- Ties the decks of three equal modules, 120° apart, and covers the gap between them.
- Datum for each module: the machine's centre, y outward, x across, z = 0 on top of the deck supports.
- Supports: M8 threads at x ±66, y 320 and 477, in flanges that are flat from y = 313 to 337 and from 461 to 487.
- Two fans stand beside each ramp: from x = ±84 outward, between y = 270 and 303, up to z = -24.
- Neighbouring decks leave room up to x = ±135 between y = 340 and 440, narrowing to ±100 at y = 305 and 491.
- Each module shows a warning lamp, 196 × 60 mm, centred at (0, 398). It has M5 threads at x ±70 in its base, and an 8 mm connector that points down.
- Warm air from two motors has to get out near the outer end.
- A rider's foot, 1 kN, can land on any deck. The middle lies under the moving top and is not stepped on.
- With the moving top off, it must lift off alone for service; 100 a year.

One sheet that reaches all three modules ties them without joints, so I cut a three-armed plate from 5 mm S235 and bend each arm twice. At 100 a year laser and press brake need no tool.

The arms are 166 mm wide, to pass between the fans. Each climbs a 45° ramp from the middle, which lies 27 mm lower, to a deck that rests on the supports. The deck widens to 264 mm and tapers toward both ends, 3 to 4 mm inside the room between the neighbours. At 208 mm, enough for the lamp, it would leave a slot 31 mm wide on each side, and fingers could reach the fans' blades through it. It widens from y = 316, 14 mm past the bend; the small corner that stays open before that lies over the support and its bend. The motors' air keeps its way out through the wells in the base. Four M8 screws hold each arm. With these 157 mm apart, a 1 kN foot gives 39 N m, which is 94 MPa on a 100 mm strip.

The lamp is screwed from below through two 5.5 mm holes, and its connector passes a 10 mm hole. Sixteen slots of 26 × 5 mm beyond the lamp let the air out; the outermost four are half covered by the support. The middle has a six-sided opening, 200 mm across, which leaves a ring at least 45 mm wide between the arms.

CAD program (FreeCAD, mm):

```python
"""Centre plate. Ties the three modules together. Each arm climbs to a deck, and carries a lamp there.

Here z = 0 is the underside of the middle, 27 below the top of the deck supports."""

import math
import FreeCAD as App
import Part
from FreeCAD import Vector

GEAR_Y = 378
SIDES = (0, 120, 240)
SHEET = 5
BEND_R = 5
BEND_OUT = BEND_R + SHEET
CLEAR = {3: 3.4, 4: 4.5, 5: 5.5, 6: 6.6, 8: 9, 10: 11}  # ISO 273 medium
CENTRE_SCREW_X = 66
DECK_SCREW_Y = (99, -58)
PANEL_Y = 114
CENTRE_DROP, CENTRE_ARM, CENTRE_CREST, CENTRE_WEB, CENTRE_HOLE = 27, 83, 300, 145, 100
LAMP_Y = 20
LAMP_SCREW_X = 70
LAMP_HOLE = 10
COS30 = math.cos(math.radians(30))
UP = Vector(0, 0, 1)


def joined(pieces):
    """A face bounded by pieces and the lines between them. A piece is [corner] or an arc [start, middle, end]."""
    edges = []
    for piece, following in zip(pieces, pieces[1:] + pieces[:1]):
        if len(piece) == 3:
            edges.append(Part.Arc(*piece).toShape())
        edges.append(Part.makeLine(piece[-1], following[0]))
    return Part.Face(Part.Wire(edges))


def outline(*corners):
    """A face through corners (x, y), or (x, y, radius) where they are rounded."""
    points = [Vector(c[0], c[1], 0) for c in corners]
    pieces = []
    for i, c in enumerate(corners):
        point = points[i]
        if len(c) == 2:
            pieces.append([point])
            continue
        radius = c[2]
        before = (points[i - 1] - point).normalize()
        after = (points[(i + 1) % len(points)] - point).normalize()
        half = before.getAngle(after) / 2
        reach = radius / math.tan(half)
        middle = point + (before + after).normalize() * (radius / math.sin(half) - radius)
        pieces.append([point + before * reach, middle, point + after * reach])
    return joined(pieces)


def symmetric(*half):
    """The corners of one half, and their mirror images across x = 0."""
    return [*half, *((-c[0], *c[1:]) for c in reversed(half) if c[0])]


def threefold(*third):
    """The corners of one third, three times round the centre."""
    corners = []
    for a in SIDES[:1] + SIDES[:0:-1]:
        for c in third:
            point = App.Rotation(UP, a).multVec(Vector(c[0], c[1], 0))
            corners.append((point.x, point.y, *c[2:]))
    return corners


def bend(y, z, radius, *angles):
    """An arc round (y, z) on the side of an arm. Angles count from below, or from above if radius is negative."""
    return [Vector(-CENTRE_ARM, y + radius * math.sin(math.radians(a)), z - radius * math.cos(math.radians(a)))
            for a in angles]


def setback(radius, angle):
    """From the sharp corner of two faces to the start of their bend."""
    return radius * math.tan(math.radians(angle / 2))


def holes(d, places):
    return [Part.makeCylinder(d / 2, SHEET, Vector(x, y, 0)) for x, y in places]


def slot(length, width, x, y):
    r = width / 2
    e = length / 2 - r
    return joined([
        [Vector(x + e, y - r, 0), Vector(x + e + r, y, 0), Vector(x + e, y + r, 0)],
        [Vector(x - e, y + r, 0), Vector(x - e - r, y, 0), Vector(x - e, y - r, 0)],
    ]).extrude(UP * SHEET)


root = CENTRE_CREST - CENTRE_DROP - setback(BEND_OUT, 45)
crest = CENTRE_CREST + setback(BEND_R, 45)
armpit = 2 * (CENTRE_WEB - COS30 * CENTRE_ARM)

middle = outline(*threefold((-CENTRE_ARM, armpit, 20), (-CENTRE_ARM, root), (CENTRE_ARM, root), (CENTRE_ARM, armpit, 20)))
opening = outline(*threefold(*[(s * CENTRE_HOLE / 2 / COS30, CENTRE_HOLE, 30) for s in (-1, 1)]))
plate = middle.extrude(UP * SHEET).cut(opening.extrude(UP * SHEET))

ramp = joined([
    bend(root, BEND_OUT, BEND_OUT, 0, 22.5, 45),
    bend(crest, CENTRE_DROP - BEND_R, -BEND_R, 45, 22.5, 0),
    bend(crest, CENTRE_DROP - BEND_R, -BEND_OUT, 0, 22.5, 45),
    bend(root, BEND_OUT, BEND_R, 45, 22.5, 0),
]).extrude(Vector(2 * CENTRE_ARM, 0, 0))

deck = outline(*symmetric((CENTRE_ARM, crest - GEAR_Y), (CENTRE_ARM, -62, 5), (106, -62, 5), (132, -36, 10),
                          (132, 61, 10), (96, PANEL_Y - 1, 4)))  # 3 to 4 short of the neighbours, to keep fingers out
deck = deck.extrude(UP * SHEET)
cuts = holes(CLEAR[8], symmetric(*[(CENTRE_SCREW_X, y) for y in DECK_SCREW_Y]))
cuts += holes(CLEAR[5], symmetric((LAMP_SCREW_X, LAMP_Y)))
cuts += holes(LAMP_HOLE, [(0, LAMP_Y)])
cuts += [slot(26, SHEET, 33 * (i - 1.5), 68 + 10 * (j - 1.5)) for i in range(4) for j in range(4)]  # vents
deck = deck.cut(cuts)
deck.translate(Vector(0, GEAR_Y, CENTRE_DROP))

arms = [part.rotated(Vector(0, 0, 0), UP, side) for side in SIDES for part in (ramp, deck)]
result = plate.multiFuse(arms).removeSplitter()
Part.show(result)
```
